- Cools a drone's downward lamp, 17 W of heat in 25 °C air, and carries lamp, fan and light cover.
- Datum: lamp axis, at the belly's four pads; y aft, z up, mm.
- Pads at radius 27.5 on the diagonals, screws from below, heads 4.2 x 1.8. The belly is otherwise at z = 0.8.
- Above: a 30 x 30 x 6 fan in a close-fitting window of the belly, blowing down, centred at y = −5, holes 24 apart; about 0.75 L/s reaches this part.
- Below: a lamp disc, 50 across, M2 screws at radius 22 on the axes. Its cables pass the centre, 9.5 wide.
- Cover's neck: 62.4 outside, 2.5 high, with barbs to radius 31.95, 1.2 below its upper rim.
- A charging plug starts 36 ahead of the axis.
- 3,000 a year.

Air from the fan can only leave outward, so the fins are radial: 40 of them, from radius 22 to 34.5, standing 3.8 mm above a 1.5 mm plate. They taper to 1.1 mm for the die, with about 2 mm between their inner ends. I estimate 0.40 W/K, a rise of 17 / 0.40 = 42 K, to be tested.

Die casting gives fins, bosses and rim in one shot at 3,000 a year. The lamp's flat seat and the groove for the cover's barbs are milled; the groove is an undercut that the die cannot draw.

Four bosses hold the fan 0.2 mm above the fins. Two have cast pegs that place it, and two are tapped M2. Wells 2 mm deep sink the pad screws' heads below the seat, clear of the cover's neck. A 1 mm collar round the cable hole keeps water on the fins' side from running into the lamp.

CAD program (CadQuery, mm):

```python
"""Heat sink."""

import math
import cadquery as cq

DIAGONALS = (225, 315, 45, 135)  # the front pair, then the rear pair
TAPPER_CLEAR = 2.4
SINK_D, SINK_H, FIN_H, SINK_PLATE, FINS, FIN_T, FIN_ROOT = 69, 8, 3.8, 1.5, 40, 1.7, 22
RIM_D, RIM_BORE = 66.6, 62.8
GROOVE_D, GROOVE_W, GROOVE_LIP = 63.9, 1.6, 0.8
SINK_SCREW_R = 27.5
LAMP_SCREW_R = 22
SINK_BOSS_D = 6.4
LAMP_WAY = 9.5
SINK_WELL_D = 4.6
SINK_WELL_H = 2
SINK_COLLAR_H, SINK_DISH = 1, 0.8  # the collar round the leads' hole keeps water out of the dome, and is dished where they bend
LAMP_SEAT = -FIN_H - SINK_PLATE
FAN_PITCH = 24
FAN_Y = -5
FAN_SEAT = 0.2
FAN_BOSS_D, FAN_PEG_D, FAN_PEG_H = 5, 2.2, 2


def polar(r, angle):
    return r * math.cos(math.radians(angle)), r * math.sin(math.radians(angle))


def peg(d, z0, z1, draft):
    """A round boss or core pin: d across at z0, tapering toward z1."""
    tip = d / 2 - abs(z1 - z0) * math.tan(math.radians(draft))
    return cq.Solid.makeCone(d / 2, tip, abs(z1 - z0), cq.Vector(0, 0, z0), cq.Vector(0, 0, z1 - z0))


def block(x, y, z0, z1, draft):
    """A rib or pocket between x[0], x[1] and y[0], y[1] at z0, tapering toward z1."""
    e = abs(z1 - z0) * math.tan(math.radians(draft))
    ring = lambda z, e: cq.Wire.makePolygon(
        [
            cq.Vector(x[0] + e, y[0] + e, z),
            cq.Vector(x[1] - e, y[0] + e, z),
            cq.Vector(x[1] - e, y[1] - e, z),
            cq.Vector(x[0] + e, y[1] - e, z),
        ],
        close=True,
    )
    return cq.Solid.makeLoft([ring(z0, 0), ring(z1, e)], True)


def span(width):
    return -width / 2, width / 2


def pegs(points, *size):
    solid = peg(*size)
    return cq.Workplane("XY").pushPoints(points).eachpoint(lambda loc: solid.moved(loc))


SINK_SCREWS = [polar(SINK_SCREW_R, a) for a in DIAGONALS]
LAMP_SCREWS = [polar(LAMP_SCREW_R, 90 * k) for k in range(4)]
FAN_PEGS, FAN_SCREWS = ([(x, FAN_Y + y) for x in span(FAN_PITCH)] for y in span(FAN_PITCH))


def heat_sink_casting():
    top = -FIN_H
    fin = block((FIN_ROOT, SINK_D / 2), span(FIN_T), -SINK_H, 0, 2)
    fins = cq.Workplane("XY").polarArray(0, 180 / FINS, 360, FINS).eachpoint(lambda loc: fin.moved(loc))

    def is_root(e):
        at_top = abs(e.startPoint().z - top) + abs(e.endPoint().z - top) < 1e-3
        return at_top and (e.geomType() != "CIRCLE" or e.radius() < SINK_BOSS_D + LAMP_WAY)

    return (
        cq.Workplane(obj=peg(RIM_D, -SINK_H, top, 3))
        .union(fins)
        .union(pegs(SINK_SCREWS + LAMP_SCREWS, SINK_BOSS_D, top, 0, 3))
        .union(pegs(FAN_PEGS + FAN_SCREWS, FAN_BOSS_D, top, FAN_SEAT, 3))
        .union(peg(LAMP_WAY + 4, top, top + SINK_COLLAR_H, 3))
        .edges()
        .filter(is_root)
        .fillet(0.5)
        .cut(peg(RIM_BORE + 0.2, -SINK_H, LAMP_SEAT, 3))
        .cut(peg(LAMP_WAY + 2 * SINK_DISH, top + SINK_COLLAR_H, top, 45))
        # they place the fan by its front holes
        .union(pegs(FAN_PEGS, FAN_PEG_D, FAN_SEAT, FAN_SEAT + FAN_PEG_H, 4))
        .edges(">Z")
        .chamfer(0.4)
    )


groove = cq.Workplane("XY", origin=(0, 0, GROOVE_LIP - SINK_H)).circle(GROOVE_D / 2).extrude(GROOVE_W)
wells = (
    cq.Workplane("XY", origin=(0, 0, LAMP_SEAT))
    .pushPoints(SINK_SCREWS)
    .circle(SINK_WELL_D / 2)
    .extrude(SINK_WELL_H)
)

result = (
    heat_sink_casting()
    .cut(groove)
    .cut(wells)
    .copyWorkplane(cq.Workplane("XY", origin=(0, 0, FAN_SEAT + FAN_PEG_H)))
    .pushPoints([(0, 0)])
    .hole(LAMP_WAY)
    .pushPoints(SINK_SCREWS)
    .hole(TAPPER_CLEAR)
    .pushPoints(LAMP_SCREWS + FAN_SCREWS)
    .hole(2)  # M2
)
```
